A spraying drone needs a removable lid over its electronics, to keep out spray, dust and rinsing water; 1,000 are needed a year. Measured from the top of the foam seal it lands on, once that is squeezed, with x across, y aft and z up from the aircraft's centre, the body's rim has corners at (±53, -179), (±135, -97), (±122, -18), (±122, 6), (±135, 84) and (±53, 166), rounded by 8 mm, and the seal is 6 mm wide along it. Eight posts take M3 screws at (±68, -142), (±113, -58), (±116, 48) and (±72, 130), with their tops at z 16.4, 19.9, 9.9 and 9.9; the posts may sit half a millimetre out, electronics and leads stand 17 mm high in the middle 140 x 170 mm, and the lid sees sun and rotor wash but carries nothing.

The lid is large, thin and unloaded, so at 1,000 a year a single forming tool is enough: ABS sheet, vacuum formed, trimmed, drilled and painted. The wall is 2.1 mm, or 2.4 mm at the two tallest posts.

Forming wants sides that lean, so the skirt leans in by 20° from the rim to a shelf 12 mm up. The shelf carries the four rear screws on their low posts. The front posts are taller and stand under the dome, so each of those screws gets a dimple with an 8 mm flat, enough for a 7 mm washer over a post half a millimetre out, and walls that open at 40° to release from the tool.

Large flat sheet would drum in the rotor wash. The top is therefore faceted, with a raised spine 55 mm above the edge, well clear of the electronics. The spine's sides end in steps up to about 7 mm high. Upright, these would drag on the tool, which wants a lean of at least 3°, so they lean by 5°. The holes are 4 mm for M3 screws, which gives the half millimetre each way that the posts need. The skirt's edge follows the rim and presses on the seal all round. The screw holes lie inside that seal, though, and the front dimples hold water round their screws. Over a post half a millimetre out, a plain 5.7 mm button head would overlap its hole by only 0.35 mm on one side, too little to press a seal on. The eight screws therefore have flanged button heads, 6.9 mm wide (ISO 7380-2), each on a rubber washer, 3 x 7 x 1 mm, which the head still presses on 0.95 mm of lid there. That washer then reaches 4 mm from the hole's centre, so the dome rises from the shelf 5.5 mm from the screws at (±72, 130); with its rear corners 4 mm further out, it would leave them only 3 mm.

The model, in FreeCAD:

```python
"""Canopy."""

import math

import FreeCAD as App
import Part
from FreeCAD import Vector

BODY_PLAN = [(53, -179), (135, -97), (122, -18), (122, 6), (135, 84), (53, 166)]  # right half of the rim
CANOPY_T, SKIRT_LEAN, SHELF_H, DOME_ROUND = 2.1, 20, 12, 14
DOME = [(52, -186, -3), (138, -98, -5), (120, -8, -3), (46, 160, -4), (58, -120, 17), (74, -62, 26), (78, -6, 29), (76, 42, 26), (54, 108, 13)]  # its rear corners leave the washers room on the shelf
SPINE_R, SPINE_H, SPINE_Y, SPINE_W, SPINE_FLANK, SPINE_DRAFT = 400, 55, -4, 103, 42, 5
CANOPY_SEATS = [(s * x, y, z, t) for s in (1, -1) for x, y, z, t in ((68, -142, 18.5, CANOPY_T), (113, -58, 22.3, 2.4), (116, 48, SHELF_H, CANOPY_T), (72, 130, SHELF_H, CANOPY_T))]
CANOPY_SCREWS = [seat[:3] for seat in CANOPY_SEATS]
CANOPY_HOLE_D = 4  # wide enough for the scatter of the body's posts over 300 mm
CANOPY_SEAT_D = 8  # a dimple's flat: a 7 mm rubber washer under a flanged head, half a millimetre out
UP, DOWN = Vector(0, 0, 1), Vector(0, 0, -1)


def tan(angle):
    return math.tan(math.radians(angle))


def polygon(points, r=0):
    """A closed wire through the points, its corners rounded by r."""
    points = [Vector(*p) for p in points]
    if not r:
        return Part.makePolygon(points + points[:1])
    corners = []
    for before, p, after in zip(points[-1:] + points[:-1], points, points[1:] + points[:1]):
        u, v = (before - p).normalize(), (after - p).normalize()
        half = u.getAngle(v) / 2
        middle = (u + v).normalize()
        length = r / math.tan(half)
        corners.append((p + u * length, p + middle * (r / math.sin(half) - r), p + v * length))
    edges = []
    for corner, following in zip(corners, corners[1:] + corners[:1]):
        edges.append(Part.Arc(*corner).toShape())
        edges.append(Part.LineSegment(corner[2], following[0]).toShape())
    return Part.Wire(edges)


def peg(at, way, d, length, draft=0):
    """A round feature from a point along a direction, which narrows by its draft."""
    if draft:
        return Part.makeCone(d / 2, d / 2 - length * tan(draft), length, Vector(*at), way)
    return Part.makeCylinder(d / 2, length, Vector(*at), way)


def swell(half, r):
    """The hull of points and their mirror images, grown by r: flat facets with round edges."""
    points = [Vector(s * x, y, z) for x, y, z in half for s in (1, -1)]
    facets = {}  # the corners of each facet and its outward normal
    for a in points:
        for b in points:
            for c in points:
                normal = (b - a).cross(c - a)
                if normal.Length < 1e-6:
                    continue
                normal.normalize()
                heights = [(p - a).dot(normal) for p in points]
                if max(heights) < 1e-6:
                    facets[tuple(i for i, h in enumerate(heights) if h > -1e-6)] = normal
    faces = []
    for corners, normal in facets.items():
        ring = [points[i] for i in corners]
        centre = sum(ring, Vector()) * (1 / len(ring))
        u = (ring[0] - centre).normalize()
        v = normal.cross(u)
        ring = sorted(ring, key=lambda p: math.atan2((p - centre).dot(v), (p - centre).dot(u)))
        faces.append(Part.Face(Part.makePolygon(ring + ring[:1])))
    hull = Part.Solid(Part.Shell(faces))
    return Part.Solid(hull.makeOffsetShape(r, 1e-4).Shells[0])


def rim_corners(inset):
    points = [Vector(x, y, 0) for x, y in BODY_PLAN + [(-x, y) for x, y in BODY_PLAN[::-1]]]
    inward = [Vector(a.y - b.y, b.x - a.x, 0).normalize() for a, b in zip(points, points[1:] + points[:1])]
    corners = [p + (m + n) * (inset / (1 + m.dot(n))) for p, m, n in zip(points, inward[-1:] + inward[:-1], inward)]
    return [(p.x, p.y) for p in corners]


def body_plan(inset, z, r=8):
    """The rim's outline, set in and drawn at height z."""
    return polygon([(x, y, z) for x, y in rim_corners(inset)], r)


def canopy_form(wall=0, foot=0):
    """The canopy's outside, or what lies one wall inside it, from z = foot."""
    crown, half = SPINE_H - wall, SPINE_W / 2 - wall * tan(SPINE_FLANK / 2)
    flare = 40 / tan(SPINE_FLANK)
    section = Part.Face(polygon([(x, SPINE_Y, z) for x, z in ((-half, crown), (half, crown), (half + flare, crown - 40), (-half - flare, crown - 40))], 6 - wall))
    centre, axis = Vector(0, SPINE_Y, SPINE_H - SPINE_R), Vector(1, 0, 0)
    section.rotate(centre, axis, -30)
    spine = section.revolve(centre, axis, 60)
    low = 71 - wall
    high = low - 130 * tan(SPINE_DRAFT)
    sides = Part.Face(polygon([(-low, -220, -60), (low, -220, -60), (high, -220, 70), (-high, -220, 70)]))
    spine = spine.common(sides.extrude(Vector(0, 440, 0)))  # its sides lean from x 65 at the shelf to 62 at the dome's top

    def inset(z):
        return z * tan(SKIRT_LEAN) + wall / math.cos(math.radians(SKIRT_LEAN))

    top = SHELF_H - wall
    shelf = Part.makeLoft([body_plan(inset(z), z, 8 - wall) for z in (foot, top)], True, True)
    shelf = shelf.makeFillet(4 - wall, [e for e in shelf.Edges if abs(e.CenterOfMass.z - top) < 1e-3])

    form = swell(DOME + [(40, -60, -20), (40, 60, -20)], DOME_ROUND - wall).fuse(spine)
    form = form.common(Part.makeLoft([body_plan(inset(z) + 0.4, z, 8 - wall) for z in (3, SPINE_H + 5)], True, True))
    form = form.fuse(shelf).removeSplitter()
    return form.cut([peg((x, y, z - t * wall / CANOPY_T), UP, CANOPY_SEAT_D + 2 * wall * tan(20), 12, -40) for x, y, z, t in CANOPY_SEATS if z > SHELF_H])  # dimples for the screws


CANOPY_HOLES = [((x, y, z + 1), DOWN, CANOPY_HOLE_D, CANOPY_T + 3) for x, y, z in CANOPY_SCREWS]

canopy = canopy_form().cut(canopy_form(CANOPY_T, -1))
canopy = canopy.cut([peg(*hole) for hole in CANOPY_HOLES])

result = canopy
Part.show(result)
```
